Inside a robot's track lever, a gas spring is supported by an adjusting screw that can't lie in line with it. This part passes the force from one to the other. It slides in a tube of 44 mm bore. On one side is the spring's 14 mm rod with an M10 stud, 12 mm long. Round the spring slides a hollow rod of 29 mm bore, whose end comes up to 6 mm past the shoulder of the spring's rod, toward the part. On the other, a flat-ended M12 screw comes in at 12° to the tube's axis and touches 5 mm off that axis when it is screwed home, and about 20 mm off when it is backed off by 70 mm. The force reaches 3.05 kN. The part follows the screw by 70 mm when the track is slackened, and its angle about the axis after assembly is left to chance. Some water gets in; twenty a year.

A slanted flat would meet the screw squarely in only one position, and the part may end up turned any way. So its end is a shallow cone of 12°, which lies square to the screw however the shoe is turned.

The slant pushes the shoe sideways with 3.05 × tan 12° = 0.65 kN. Its 43.6 mm rim takes this on the tube's wall over about 9 mm of length, so little of it bends the spring's rod.

An M10 thread, 15 mm deep, takes the whole stud and lets the rod's shoulder seat. An 8 mm boss gives the thread its length; 22 mm across, it enters the hollow rod, whose end stays 2 mm off the rim. With the hole's bottom flat, 4 mm of metal remain behind it at the cone's tip. A common drill's point would go 2.6 mm deeper and leave 1.4 mm where the screw presses, so the bottom is finished with a flat-ended 8.5 mm cutter.

The screw presses on a narrow line, hence 42CrMo4. Bare, this steel rusts in the water that gets in, and the shoe has only 0.2 mm of play all round, so it could jam in the tube. So it is zinc-flake coated, with the thread kept clear, and greased before it is fitted. The coating is about 0.01 mm thick and leaves 0.19 mm of play. The shoe is turned and tapped from bar, then the cone is cut, and the coating comes last.

CAD program (build123d, mm):

```python
"""Spring shoe. Screwed on the gas spring's rod; z from that shoulder. Its cone lies square to the jack screw."""

from math import ceil, radians, tan
from build123d import *

PITCH = {3: 0.5, 4: 0.7, 5: 0.8, 6: 1, 8: 1.25, 10: 1.5, 12: 1.75, 16: 2}  # ISO 261 coarse
LEAD_IN = 0.5
TUBE_BORE = 44
GAS_STUD = (10, 12)
SHOE = (22, 8)
JACK_SLANT = 12
ORIGIN = [(0, 0)]


def section(*corners):
    """Half section of a turned piece; a corner is (diameter, z) or (diameter, z, chamfer)."""
    points, plain = [], [Vector(c[0] / 2, c[1]) for c in corners]
    for k, (corner, p) in enumerate(zip(corners, plain)):
        ends = (plain[k - 1], plain[(k + 1) % len(plain)])
        points += [p + (end - p).normalized() * corner[2] for end in ends] if len(corner) > 2 else [p]
    return Face(Wire.make_polygon([(p.X, 0, p.Y) for p in points]))


def entry(spot, level, way):
    """Where a drill enters. way: "-Z", "+Y", ...; spot: the other two coordinates in the order x, y, z."""
    k = "XYZ".index(way[1])
    return Plane((*spot[:k], level, *spot[k:]), x_dir=(0, 1, 0) if k == 0 else (1, 0, 0), z_dir=[(i == k) * (-1 if way[0] == "+" else 1) for i in range(3)]).location


def lathe(*corners, mode=Mode.ADD):
    revolve(section(*corners), Axis.Z, mode=mode)


def stepped(spots, level, way, *steps, mode=Mode.SUBTRACT):
    """Holes, or with Mode.ADD bosses, of one profile: steps are (diameter, depth)."""
    tool = Solid.revolve(section((0, -steps[0][1]), *((d, -z) for d, z in steps), (0, -steps[-1][1])), 360, Axis.Z)
    add([tool.moved(entry(spot, level, way)) for spot in spots], mode=mode)


def tap(spots, level, way, m, depth, pitch=None):
    """A blind thread, and the core hole below it."""
    pitch = pitch or PITCH[m]
    core = round(m - pitch + 0.01, 1)
    stepped(spots, level, way, (m, 0), (m, depth), (core, depth), (core, depth + ceil(4 * pitch) / 2))


# 42CrMo4, zinc-flake coated with the thread kept clear, and greased before it is fitted
d, (length, neck) = TUBE_BORE - 0.4, SHOE
with BuildPart() as shoe:
    lathe((0, -length), (d, d / 2 * tan(radians(JACK_SLANT)) - length), (d, -neck, LEAD_IN), (22, -neck), (22, 0, LEAD_IN), (0, 0))
    tap(ORIGIN, 0, "-Z", GAS_STUD[0], GAS_STUD[1] + 3)  # its bottom is finished with a flat-ended 8.5 mm cutter, to keep 4 mm behind it

result = shoe.part
```
